This frame for a workshop diaphragm pump guides the 18 mm shaft and houses a 7 bar air valve, fed through G1/2 in front at 44 mm up and exhausting through G3/4, 45° down; we need 5,000 a year. Measured in mm (back, up) from the shaft's midpoint, each end face, 53 out, meets a gasketed air cover with four M8 screws on a 104 circle at 45°, a 9.5 airway at (0, 20) and a 4 pilot airway at (17, 21), and takes bushes of 26 × 16 at (0, 0), backed by a seal in a 24 × 6 bore, 20 × 25 at (0, 39) and 10 × 16 at (17, 35). A 51 × 40.5 port plate lies 28.2 up, with 5.5 × 14 slots 12 apart, exhaust in the middle, and three pilot holes 11 apart at 17 back; a 72 × 63 cover closes the valve at 57.5 up.

Airways cross in thick metal here, and pores from pressure casting could leak between them. The block is therefore gravity die cast in A356, then milled, drilled and painted. Three drafted pockets in each end, 48 mm deep, remove weight and leave a 10 mm web at the middle.

The airways are straight drillings. Each 9.5 mm chamber airway has 71 mm², about the area of its port, and meets a milled well under the port plate. A slot under the middle ports collects both exhausts, which a 12 mm hole takes to a 16 mm bore. That bore breaks into the shaft bore between the two shaft seals, so air leaking past a seal also goes to exhaust.

Each bush is pressed to a shoulder. Between the seals the shaft bore is 18.5 mm, close enough to back them. The port plate and valve cover sit on metal, with their rubber in 1.25 mm recesses, so the screws cannot crush it.

CAD program (build123d, mm):

```python
"""Centre block."""

from functools import cache
from math import cos, radians, sin, tan
from build123d import *

DRAFT = 1.5
G34 = (26.44, 1.814)
G12 = (20.96, 1.814)
SEAL_FIT = 1.25
BLOCK_R, BLOCK_END = 67, 53
PAD_Y, PAD_L, PAD_H = -68, 65, 43
AIR_Z, AIR_BOSS_D, AIR_DEPTH, AIR_BORE = 44, 29, 19, 12
EXHAUST_TILT, EXHAUST_OFF, EXHAUST_SEAT, EXHAUST_BOSS_D = 45, 13, 73, 36
EXHAUST_DEPTH, EXHAUST_BORE, EXHAUST_REACH = 21, 16, 81
TIE_R, TIE_DEPTH = 52, 21  # four M8 to each air cover
TIES = [(TIE_R * cos(radians(a)), TIE_R * sin(radians(a))) for a in range(45, 360, 90)]
SHAFT_BORE = 18.5
BUSH_D = 26
BUSH_L = 16
CUP_D = 24
CUP_L = 6
LID_Z = 57.5
LID_L = 72
LID_Y = (-28.5, 34.5)
LID_R = 5
LID_SCREWS = [(-27, -23), (27, -23), (-32, 11), (32, 11), (0, 30.5)]
RIVET_X = 27
FLOOR_Z, CAVITY_L, CAVITY_Y, CAVITY_R, LEDGE = 28.2, 52, (-17, 24.5), 4.5, 3
grown = lambda length, ys, radius, by: (length + 2 * by, (ys[0] - by, ys[1] + by), radius + by)
CAVITY, LID = (CAVITY_L, CAVITY_Y, CAVITY_R), (LID_L, LID_Y, LID_R)
LID_SEAT, LID_RECESS, PLATE_RECESS = grown(*LID, 0.5), grown(*CAVITY, LEDGE), (37, (-11, CAVITY_Y[1]), CAVITY_R)
PLATE_SCREWS = [(x, y) for x in (-21, 21) for y in (-11, 11)]
PORT_L = 14
PORT_PITCH = 12
WELL_D = 8
AIRWAY_D = 9.5
AIRWAY_Z = 20
PILOT_D, PILOT_PITCH, PILOT_Y, PILOT_AIRWAY_D, PILOT_AIRWAY_Z = 3, 11, 17, 4, 21
PORTS = [(k * PORT_PITCH, 0) for k in (-1, 0, 1)]
AIRWAY_L, PILOT_AIRWAY_L = BLOCK_END - PORT_PITCH + 2, BLOCK_END - PILOT_PITCH
PLATE_TAP, LID_TAP, RIVET_DEPTH = 8, 10, 4.5
DRAIN_Y, DRAIN_SLOT, DRAIN_DEPTH = 14, 11, 34
PISTON_Z = 39
PISTON_D = 16
PISTON_BUSH_D = 20
PISTON_BUSH_L = 25
PIN_Z = 35
PIN_D = 5
PIN_BUSH_D = 10
PIN_BUSH_L = 16
PIN_RING_D = 8.4
PIN_RING_ROOM = 2.8
EXHAUST = Plane(Plane.XY.rotated((90 + EXHAUST_TILT, 0, 0)).location * Pos(0, -EXHAUST_OFF, EXHAUST_SEAT))
UNDER = (Align.CENTER, Align.CENTER, Align.MAX)
CUT = Mode.SUBTRACT


def outline(*corners):
    """A polygon; a third number rounds that corner."""
    with BuildSketch() as s:
        with BuildLine():
            Polyline([c[:2] for c in corners], close=True)
        make_face()
        for c in corners:
            if len(c) == 3:
                fillet(s.vertices().sort_by_distance(c[:2])[0], c[2])
    return s.sketch


def turned(*corners, plane=Plane.XY):
    """A round body about the plane's x axis, from corners (along, radius)."""
    with BuildPart() as p:
        with BuildSketch(plane):
            add(outline(*corners))
        revolve(axis=Axis(plane.origin, plane.x_dir))
    return p.part


def blend(part, radius, longer_than=0):
    """Rounds the seams of the part's last feature."""
    fillet([e for e in part.edges(Select.NEW) if e.length > longer_than], radius)


def drilled(d, depth, tap=0, tap_depth=0):
    """A hole down from z = 0 with the drill's point, and its thread at the major diameter."""
    mouth = [(0, tap / 2), (-tap_depth, tap / 2), (-tap_depth, d / 2)] if tap else [(0, d / 2)]
    return turned((0, 0), *mouth, (-depth, d / 2), (-depth - d / 2 * tan(radians(20)), 0), plane=Plane.ZX)


def panel(length, ys, radius):
    """A rounded rectangle, centred in x, between two values of y."""
    return outline(*[(s * length / 2, y, radius) for s, y in ((-1, ys[0]), (1, ys[0]), (1, ys[1]), (-1, ys[1]))])


@cache
def block_pockets():
    """The hollows that lighten the block's +x end.."""
    side = [(20, -9, 4), (21, 12, 4), (31, 16, 3), (34, 24, 3), (52, 23, 4), (60, 8, 10), (60, -10, 10), (53, -25, 4), (38, -27, 4)]
    bottom = [(-9, -20, 4), (9, -20, 4), (26, -38, 4), (25, -53, 4), (10, -60, 10), (-10, -60, 10), (-25, -53, 4), (-26, -38, 4)]
    with BuildPart() as p:
        for corners in (side, [(-c[0], *c[1:]) for c in side], bottom):
            with BuildSketch(Plane.YZ.offset(BLOCK_END + 2)):
                add(outline(*corners))
            extrude(amount=3 - BLOCK_END, taper=DRAFT)
        with Locations(EXHAUST):
            add(turned((0, 0), (0, 18), (-30, 18), (-38, 13), (-EXHAUST_REACH - 8, 13, 12), (-EXHAUST_REACH - 8, 0), plane=Plane.ZX), mode=CUT)
    return p.part


@cache
def block_body():
    """The outside of the centre block."""
    with BuildPart() as p:
        Cylinder(BLOCK_R, 2 * BLOCK_END, rotation=(0, 90, 0))
        add(Pos(0, 0, AIR_Z) * turned((PAD_Y, 0), (PAD_Y, AIR_BOSS_D / 2), (-28, AIR_BOSS_D / 2 + 1.2), (-28, 0), plane=Plane.YZ))
        blend(p, 3)
        with BuildSketch(Plane.XZ.offset(-PAD_Y)):
            RectangleRounded(PAD_L, PAD_H, 2)
        extrude(amount=-10, taper=-DRAFT)
        blend(p, 1.5, 50)
        with BuildSketch(Plane.XZ.offset(-PAD_Y)):  # a neck flares from the air boss into the pad
            add(outline((-16, 20), (16, 20), (8, 22.5, 5), (8, AIR_Z), (-8, AIR_Z), (-8, 22.5, 5)))
        extrude(amount=-20, taper=-DRAFT)
        with Locations(EXHAUST):
            add(turned((0, 0), (0, EXHAUST_BOSS_D / 2), (-22, EXHAUST_BOSS_D / 2 + 0.8), (-22, 0), plane=Plane.ZX))
        blend(p, 3)
    return p.part


@cache
def make_centre_block():
    with BuildPart() as airways:  # all that is drilled for the +x side
        for (y, z), hole in [((0, AIRWAY_Z), drilled(AIRWAY_D, AIRWAY_L)),
                             ((PILOT_Y, PILOT_AIRWAY_Z), drilled(PILOT_AIRWAY_D, PILOT_AIRWAY_L)),
                             *[(tie, drilled(6.8, TIE_DEPTH + 4, 8, TIE_DEPTH)) for tie in TIES]]:
            add(Plane.YZ * Pos(y, z, BLOCK_END) * hole)
        with Locations(Plane.YZ.offset(BLOCK_END)):
            for (y, z), d, depth in [((0, 0), BUSH_D, BUSH_L), ((0, 0), CUP_D, BUSH_L + CUP_L), ((0, PISTON_Z), PISTON_BUSH_D, PISTON_BUSH_L), ((0, PISTON_Z), PISTON_D, 30),
                                     ((PILOT_Y, PIN_Z), PIN_BUSH_D, PIN_BUSH_L), ((PILOT_Y, PIN_Z), PIN_RING_D, PIN_BUSH_L + PIN_RING_ROOM), ((PILOT_Y, PIN_Z), PIN_D + 0.5, 30)]:
                with Locations((y, z)):
                    Cylinder(d / 2, depth, align=UNDER)
        with BuildSketch(Plane.XY.offset(FLOOR_Z)):
            with Locations(PORTS[2]):
                SlotOverall(PORT_L, WELL_D, rotation=90)
        extrude(amount=AIRWAY_Z - FLOOR_Z - 2)
        add(Pos(PILOT_PITCH, PILOT_Y, FLOOR_Z) * drilled(PILOT_D, FLOOR_Z - PILOT_AIRWAY_Z + 1))
    with BuildPart() as p:
        add(block_body())
        for half in (block_pockets(), airways.part):
            add(half, mode=CUT)
            add(half.mirror(Plane.YZ), mode=CUT)
        Cylinder(SHAFT_BORE / 2, 2 * BLOCK_END, rotation=(0, 90, 0), mode=CUT)
        for z, shape in ((LID_Z, LID_SEAT), (LID_Z - SEAL_FIT, LID_RECESS), (FLOOR_Z, CAVITY), (FLOOR_Z - SEAL_FIT, PLATE_RECESS)):  # cover and plate sit on metal
            with BuildSketch(Plane.XY.offset(z)):
                add(panel(*shape))
            extrude(amount=BLOCK_R - z, mode=CUT)
        with BuildSketch(Plane.XY.offset(FLOOR_Z)):  # both slides vent into this slot
            SlotArc(Edge.make_line((0, (WELL_D - PORT_L) / 2), (0, DRAIN_Y)), WELL_D)
        extrude(amount=-DRAIN_SLOT, mode=CUT)
        add(Pos(0, DRAIN_Y, FLOOR_Z) * drilled(AIR_BORE, DRAIN_DEPTH), mode=CUT)
        with Locations(*[(x, y, LID_Z) for x, y in LID_SCREWS]):
            add(drilled(3.3, LID_TAP + 1.2, 4, LID_TAP), mode=CUT)
        with Locations(*[(x, y, FLOOR_Z) for x, y in PLATE_SCREWS]):
            add(drilled(2.5, PLATE_TAP + 1, 3, PLATE_TAP), mode=CUT)
        with Locations(Plane.XZ.offset(-PAD_Y) * Pos(0, AIR_Z)):  # G1/2 air port, ISO 228
            add(drilled(19, AIR_DEPTH + 3, G12[0], AIR_DEPTH), mode=CUT)
            Cylinder(AIR_BORE / 2, CAVITY_Y[0] - PAD_Y + 1, align=UNDER, mode=CUT)
        with Locations(EXHAUST):  # G3/4 exhaust port, ISO 228
            add(drilled(24.5, EXHAUST_DEPTH + 3, G34[0], EXHAUST_DEPTH), mode=CUT)
            add(drilled(EXHAUST_BORE, EXHAUST_REACH), mode=CUT)
        with Locations(*[Plane.XZ.offset(-PAD_Y) * Pos(x, 0) for x in (-RIVET_X, RIVET_X)]):
            add(drilled(2, RIVET_DEPTH), mode=CUT)
    return p.part


result = make_centre_block()
```
